We need a cross wall between the batteries and the motors of an indoor shopping robot. It closes the battery bay, carries the motor driver and supports the covers. Coordinates in mm from the ground under the drive axle, y rearward.

- Bay ends at y −97. Two batteries, 13 kg, push on it with 130 N when the robot stops hard in reverse.
- Chassis floor top z 31, 3 thick, with slots 20.2 × 3.2 at x ±60, y −95.5; side walls' inner faces x ±170.
- Cover above: underside z 230 at y −97, rising 11° rearward; M5 screws from above at x ±30 and ±85, y −80.
- Driver on the rear face: M3 at x ±60, z 150 and 206.
- Leads cross at x −138 to −122, z 85 to 121, and at x 131 to 157, z 63 to 114. One more, clipped under the cover, crosses at x 164, z 229.
- Uprights, 35 in diameter, stand at x ±132, y −60. Their sockets fill x ±100 to ±170, y −85 to −35, z 140 to 225.

One per cart, 40 a year.

A flat wall with one flange does all of this. It is 3 mm S235, laser cut, bent once at R3, welded into the chassis and powder coated.

Two 20 mm tabs drop into the floor's slots and set the wall at y −97 before welding. The top flange points rearward, away from the batteries, and follows the cover's 11° slope. It is 28 mm long and ends at x ±108, which leaves 6.5 mm sideways to the uprights and 4 mm over their sockets. Its four M5 self-clinching nuts let the cover be screwed down from above with nobody holding a nut. The driver's M3 threads are cut straight into the sheet.

The leads pass through two side windows, 54 and 36 mm wide and 96 mm high, with 8 mm corners. A third, 160 × 75 mm, lightens the middle. The steel left between and above them carries the 130 N easily. The lead under the cover passes over the wall's right shoulder, which ends at z 215.

Bare laser-cut edges could chafe the leads through as the robot shakes, and two supply leads pass only 3 mm from those of the right window. So both side windows get push-on edge trim for 3 mm sheet, after coating and before the leads go in: 290 mm round the left one and 250 mm round the right. The trim is slotted, to bend round the 8 mm corners. It is at most 2 mm thick over the edge, to stay off the leads, and grips at most 5 mm of the sheet, because only 8 mm of steel, weld included, lies between each window and the side wall.

The model, in build123d:

```python
"""Mid bulkhead."""

import math
from build123d import *

SIDES = (-1, 1)
BEHIND = (0, 1, 0)
HANGS = (Align.CENTER, Align.CENTER, Align.MAX)
CLINCH = {3: (4.2, 6.3, 1.5), 4: (5.4, 7.9, 2), 5: (6.4, 8.7, 2), 6: (8.7, 11, 4)}  # self-clinching nuts: shank, body, height


def sin(degrees):
    return math.sin(math.radians(degrees))


def cos(degrees):
    return math.cos(math.radians(degrees))


def tan(degrees):
    return math.tan(math.radians(degrees))


def seat(point, normal, across=None):
    """The place at point whose z is normal, and whose x lies toward across."""
    z = Vector(normal).normalized()
    x = Vector(across or ((1, 0, 0) if abs(z.X) < 0.9 else BEHIND))
    return Plane(origin=point, x_dir=x - z * z.dot(x), z_dir=z).location


def on(plane, spots, z=0):
    """Places at spots (x, y) of a plane or a place, z above it."""
    return [(plane.location if isinstance(plane, Plane) else plane) * Pos(x, y, z) for x, y in spots]


def pairs(*spots):
    """Each spot on the left and on the right."""
    return [(side * x, y) for x, y in spots for side in SIDES]


SHELL_WALL = 3
DECK_SLOPE = 11
TOP = Plane((0, 0, 262), (1, 0, 0), (0, -sin(DECK_SLOPE), cos(DECK_SLOPE)))  # the cover's top, 13 above the underside that lies on the flange
DECK_T = 3
SUPPORT_T = 4
RIM_T = 3
RECESS = RIM_T + SUPPORT_T + DECK_T
RECESS_FLOOR = TOP.offset(-RECESS)
SHELL_SCREWS, DECK_SCREWS = [(0, -281), *pairs((95, -281), (85, -84))], pairs((30, -84))  # in TOP
STEEL, STEEL_R = 3, 3  # sheet and inner bend radius
TRAY_Z, WALL_X = 28, 173  # the tray's underside and the outer face of its walls
FLOOR_Z = TRAY_Z + STEEL
MID_BULKHEAD_Y = -97
BULKHEAD_TAB, BULKHEAD_FLANGE = (60, 20), (108, 28)  # a tab's place and width; the top flange's half width and length
DRIVER_AT, DRIVER_HOLES = seat((0, MID_BULKHEAD_Y + STEEL, 178), BEHIND, (-1, 0, 0)), pairs((60, -28), (60, 28))


def outline(points, radius=0):
    """A polygon, its corners rounded by radius: one for all, or one for each."""
    area = sum(a[0] * b[1] - a[1] * b[0] for a, b in zip(points, points[1:] + points[:1]))
    with BuildSketch() as sketch:
        Polygon(*(points if area > 0 else points[::-1]), align=None)
        for point, r in zip(points, radius if isinstance(radius, list) else [radius] * len(points)):
            if r:
                fillet(sketch.vertices().sort_by_distance((*point, 0))[0], r)
    return sketch.sketch


def symmetric(half, radius=0):
    """A polygon from the corners of its right half."""
    return outline(half + [(-x, y) for x, y in half[::-1]], radius + radius[::-1] if isinstance(radius, list) else radius)


def window(half_width, low, high, radius):
    return symmetric([(half_width, low), (half_width, high)], radius)


def folded(corners, thickness, radius):
    """The section of a bent sheet. One face runs through corners, and the sheet lies to its left."""
    points = [Vector(p) for p in corners]
    lefts = [Vector(0, 0, 1).cross(b - a).normalized() for a, b in zip(points, points[1:])]
    meeting = list(zip(lefts[:1] + lefts, lefts + lefts[-1:]))
    other = [p + (a + b) * (thickness / (1 + a.dot(b))) for p, (a, b) in zip(points, meeting)]
    turns = [a.cross(b).Z for a, b in meeting]
    radii = [[0 if abs(turn) < 1e-9 else radius + thickness * (turn * face > 0) for turn in turns] for face in (1, -1)]
    return outline([(p.X, p.Y) for p in points + other[::-1]], radii[0] + radii[1][::-1])


def drill(places, diameter, depth):
    """Holes down from places."""
    with Locations(*places):
        Cylinder(diameter / 2, depth, align=HANGS, mode=Mode.SUBTRACT)


def flange_places(y):
    """The screws' places on the top flange of the bulkhead at y."""
    return on(RECESS_FLOOR, [spot for spot in SHELL_SCREWS + DECK_SCREWS if abs(spot[1] - y) < 50], -SHELL_WALL)


def bulkhead(y, way, shoulder, windows):
    """A cross wall with its front face at y. Its top flange points way (-1 ahead, 1 behind) and carries the cover."""
    top = RECESS_FLOOR.offset(-SHELL_WALL)
    height = lambda at: top.origin.Z + (at - top.origin.Y) * tan(DECK_SLOPE)
    outside = y + STEEL * (way < 0)
    tip = outside + way * BULKHEAD_FLANGE[1]
    half, (tab_x, tab_w) = WALL_X - STEEL - 0.1, BULKHEAD_TAB
    foot = [(tab_x - tab_w / 2, FLOOR_Z), (tab_x - tab_w / 2, TRAY_Z), (tab_x + tab_w / 2, TRAY_Z), (tab_x + tab_w / 2, FLOOR_Z), (half - 6, FLOOR_Z), (half, FLOOR_Z + 6)]
    edge = [(half, shoulder), (BULKHEAD_FLANGE[0] + 8, height(outside) - 16), (BULKHEAD_FLANGE[0], height(outside) - 16), (BULKHEAD_FLANGE[0], 300)]
    with BuildPart() as wall:
        extrude(Plane.YZ * folded([(outside, TRAY_Z - 1), (outside, height(outside)), (tip, height(tip))][::-way], STEEL, STEEL_R), WALL_X, both=True)
        extrude(Plane.XZ * symmetric(foot + edge, [0] * len(foot) + [0, 0, 5, 0]), 400, both=True, mode=Mode.INTERSECT)
        for x, low, high, width in windows:
            extrude(Plane.XZ.offset(-y) * Pos(x, 0) * window(width / 2, low, high, 8), STEEL + 1, both=True, mode=Mode.SUBTRACT)
        drill(flange_places(y), CLINCH[5][0], STEEL)
    return wall.part


with BuildPart() as wall:
    add(bulkhead(MID_BULKHEAD_Y, 1, 215, [(-135, 42, 138, 54), (144, 42, 138, 36), (0, 50, 125, 160)]))  # the first two, for the leads, get edge trim after coating
    drill(on(DRIVER_AT, DRIVER_HOLES), 3, STEEL)

result = wall.part
```
